At a fork, two rollers on each bogie hold on to one side of an overhead guide. Design the carriage that shifts them 35 mm either way across the track; 600 a year. x runs along the track from the guide block's centre, heights from the bogie's top.

- Guide block: 32 mm along x, top at 16 mm, M3 threads 4 mm deep at ±12.5 mm both ways.
- Rollers: 42 mm diameter, 13 to 31 mm high, on M6 screws at x ±55 mm with 6 mm spacers below. One may take 364 N sideways alone.
- Stops: lugs 7 mm high, between x 17 and 26 mm on both sides of the block. They meet flanks 17 mm from the carriage's middle.
- Sensors look for metal on these flanks at x 28 to 53 mm.
- Drive: a 6 mm crank pin, its top at 6 mm, makes a forward half turn of 35 mm radius about x = 82 mm. Side loads must not reach it.

Rollers, stops and crank pin all act close above the bogie, so the carriage is a 6 mm plate, 1 mm clear of it, with a saddle over the guide block. It is milled from aluminium 6061-T6 and hard anodised, because the pin slides in it.

The saddle's roof is 4 mm thick, so M3 × 8 screws fill the block's 4 mm threads. The rollers stand beside the saddle, on M6 threads in the plate. One loaded roller turns the carriage with 364 × 0.055 = 20 N m, which the block has to hold.

The plate is 34 mm wide, so its flanks meet the lugs. Each lug touches over 9 × 6 mm. A single loaded roller stands outside the lugs and turns the carriage onto the nearer one, which may take it all: 364/54 = 6.7 MPa, which is little for this aluminium.

A tongue 18 mm wide reaches forward with a 6.1 mm slot for the pin. Where the pin stops, the slot widens to 6.8 mm. The pin is then 0.4 mm clear on either side, and the lugs alone take the side load.

CAD program (build123d, mm):

```python
"""Branch carriage. Straddles its guide block; the crank's pin runs in the slot of its tongue.

z = 0 is the plate's underside, 1 mm above the bogie's top.
"""

from math import atan2, degrees, hypot
from build123d import *

def grid(us, vs):
    return [(u, v) for u in us for v in vs]


def both(size):
    return (-size, size)


def corners(u, v, about=(0, 0)):
    return [(about[0] + a, about[1] + b) for a, b in grid(both(u), both(v))]


def heading(start, end):
    return degrees(atan2(end[1] - start[1], end[0] - start[0]))


CLEAR = {3: 3.4, 4: 4.5, 5: 5.5, 6: 6.6}
GUIDE_H = {9: 10, 15: 16}
GUIDE_BLOCK = {9: (29, 20, 2), 15: (42, 32, 4)}  # length, width, gap below
BRANCH_X, BRANCH_THROW, BRANCH_T, BRANCH_HALF = 55, 35, 6, 17
BRANCH_HOLES = corners(12.5, 12.5)
BRANCH_ROOF = 4
CRANK_SLOT = 6.1
CRANK_RELIEF = 6.8
STEER_X = 82
UP = (0, 0, 1)
FAR = (0, 1, 0)
AHEAD = (1, 0, 0)
ADD, CUT, CENTRE = Mode.ADD, Mode.SUBTRACT, [(0, 0)]


def mirrored(points, u=1, v=1):
    """Half an outline followed by its mirror image."""
    return [*points, *[(u * p[0], v * p[1], *p[2:]) for p in reversed(points)]]


def outline(points):
    """A polygon; a third number rounds that corner."""
    with BuildSketch() as sketch:
        Polygon(*[p[:2] for p in points], align=None)
        for u, v, radius in (p for p in points if len(p) > 2 and p[2]):
            fillet(min(sketch.vertices(), key=lambda c: hypot(c.X - u, c.Y - v)), radius)
    return sketch.sketch


def oblong(u0, u1, v0, v1, radius=0):
    return outline([(u0, v0, radius), (u1, v0, radius), (u1, v1, radius), (u0, v1, radius)])


def discs(diameter, points):
    with BuildSketch() as sketch:
        with Locations(*points):
            Circle(diameter / 2)
    return sketch.sketch


def slot(start, end, width):
    with BuildSketch() as sketch:
        with Locations(((start[0] + end[0]) / 2, (start[1] + end[1]) / 2)):
            SlotCenterToCenter(hypot(end[0] - start[0], end[1] - start[1]), width, rotation=heading(start, end))
    return sketch.sketch


def across(axis, at):
    return {"X": Plane.YZ.offset(at), "Y": Plane.XZ.offset(-at), "Z": Plane.XY.offset(at)}[axis]


def pad(sketch, start, end, axis="Z", mode=ADD):
    """Extrudes a sketch between two places on an axis."""
    extrude(across(axis, min(start, end)) * sketch, abs(end - start), dir={"X": AHEAD, "Y": FAR, "Z": UP}[axis], mode=mode)


def pocket(sketch, start, end, axis="Z"):
    pad(sketch, start, end, axis, CUT)


def drill(diameter, start, end, points=CENTRE, axis="Z"):
    pocket(discs(diameter, points), start, end, axis)


seat, side = GUIDE_H[15] - 1, GUIDE_BLOCK[15][1] / 2 + 0.5
with BuildPart() as carriage:
    pad(outline(mirrored([(STEER_X + BRANCH_THROW + 10, 9, 5), (STEER_X - 6, 9, 10), (BRANCH_X + 10, BRANCH_HALF, 10), (-BRANCH_X - 12, BRANCH_HALF, 8)], v=-1)), 0, BRANCH_T)
    pad(oblong(*both(side + 9), *both(BRANCH_HALF)), 0, seat + BRANCH_ROOF)
    pocket(oblong(*both(side), *both(BRANCH_HALF)), 0, seat)
    drill(CLEAR[3], seat, seat + BRANCH_ROOF, BRANCH_HOLES)
    drill(6, 0, BRANCH_T, grid(both(BRANCH_X), [0]))
    pocket(slot((STEER_X - 1, 0), (STEER_X + BRANCH_THROW + 1, 0), CRANK_SLOT), 0, BRANCH_T)
    pocket(slot((STEER_X - 1, 0), (STEER_X + 2, 0), CRANK_RELIEF), 0, BRANCH_T)

result = carriage.part
```
